- A flexible link between the ring and little fingers' bases on the back of a hand orthosis. It keeps the two together, lets them move as the palm arches, and brings them back to rest.
- The bases' facing sides are 14.6 mm apart at rest. Each has a keyway in line with the other, 2.3 mm wide, 2.7 mm high and 2.2 mm deep.
- Movement of the little finger's base: 10° of spread either way, and a roll about the finger's direction from 35° one way to 4° the other.
- The little finger's base also clasps the hand, which takes the drive forces. This link sees only its own spring force and handling.
- Sweat and daily wiping.
- 100 a year; the gap changes with each patient.

The 35° roll decides the shape. A straight bar 2.4 mm high across the 12.6 mm between its ends would bend by 1.2 × 0.61 / 12.6 = 5.8 %, far too much for a nylon that must spring back.

So I fold a web, 0.8 mm wide and 2.4 mm high, into a meander with six turns. Its legs lie along the finger, and together they are 49 mm long. Now the roll twists them instead of bending them: 0.8 × 0.61 / 49 = 1 % of shear strain. The spread bends the whole web by about 0.1 %. The legs stand 2.1 mm apart, which leaves 1.3 mm of air between them, and they differ in length.

It is sintered from PA12, lying flat, so that it bends along its layers, and a new gap needs only a new file. Each end is a key 2 mm wide and 2.4 mm high. That leaves 0.15 mm all round for glue.

The model, in OpenSCAD:

```openscad
// Little meander.

$fn = 96;

// Each digit: knuckle, attitude (yaw, pitch, roll), radius at the base
RING = [[105, 9.5, -30.5], [3, 7, -4], 8.3];
LITTLE = [[95, 33, -31.5], [18.5, 5, -17], 7.3];
BASE_HALF = 4.4;
x0 = -22;
x1 = -20.5;
turns = [4.5, -2.5, 6.5, -3, 3.5, -4.5];
WEB = 0.8;
MEANDER_DEPTH = 2.4;
MEANDER_NECK = 1;
KEY = [2, 2.2];

function rot_x(a) = [[1, 0, 0], [0, cos(a), -sin(a)], [0, sin(a), cos(a)]];
function rot_y(a) = [[cos(a), 0, sin(a)], [0, 1, 0], [-sin(a), 0, cos(a)]];
function rot_z(a) = [[cos(a), -sin(a), 0], [sin(a), cos(a), 0], [0, 0, 1]];

// A point in a digit's base frame, placed on the hand
function spot(digit, p) =
    digit[0] + rot_z(digit[1][0]) * (rot_y(digit[1][1]) * (rot_x(digit[1][2]) * p));

function base_top(digit) = digit[2] + 6.5;

// The span between the two bases
a = spot(RING, [x0, BASE_HALF, base_top(RING) - 2.3]);
b = spot(LITTLE, [x1, -BASE_HALF, base_top(LITTLE) - 2.3]);
span = norm(b - a);

first = MEANDER_NECK - span / 2;
pitch = -2 * first / len(turns);

// One side of the ribbon, lifted to the left of its winding path
function edge(lift) = let (last = len(turns) - 1, n = $fn / 2) [
    [0, first + sign(turns[0]) * lift],
    for (i = [0 : last], j = [0 : n])
        let (
            s = sign(turns[i]),
            r = pitch / 2 - s * lift,
            angle = -90 + 180 * j / n
        )
        [turns[i] + s * r * cos(angle), first + (i + 0.5) * pitch + r * sin(angle)],
    [0, -first - sign(turns[last]) * lift]
];

function reverse(points) = [for (i = [len(points) - 1 : -1 : 0]) points[i]];

module ribbon(low, high) {
    polygon(concat(edge(low), reverse(edge(high))));
}

module key() {
    start = -first - WEB / 2;
    translate([-KEY[0] / 2, start])
        square([KEY[0], span / 2 + KEY[1] - start]);
}

linear_extrude(height = MEANDER_DEPTH, center = true)
    union() {
        ribbon(-WEB / 2, WEB / 2);
        key();
        mirror([0, 1]) key();
    }
```
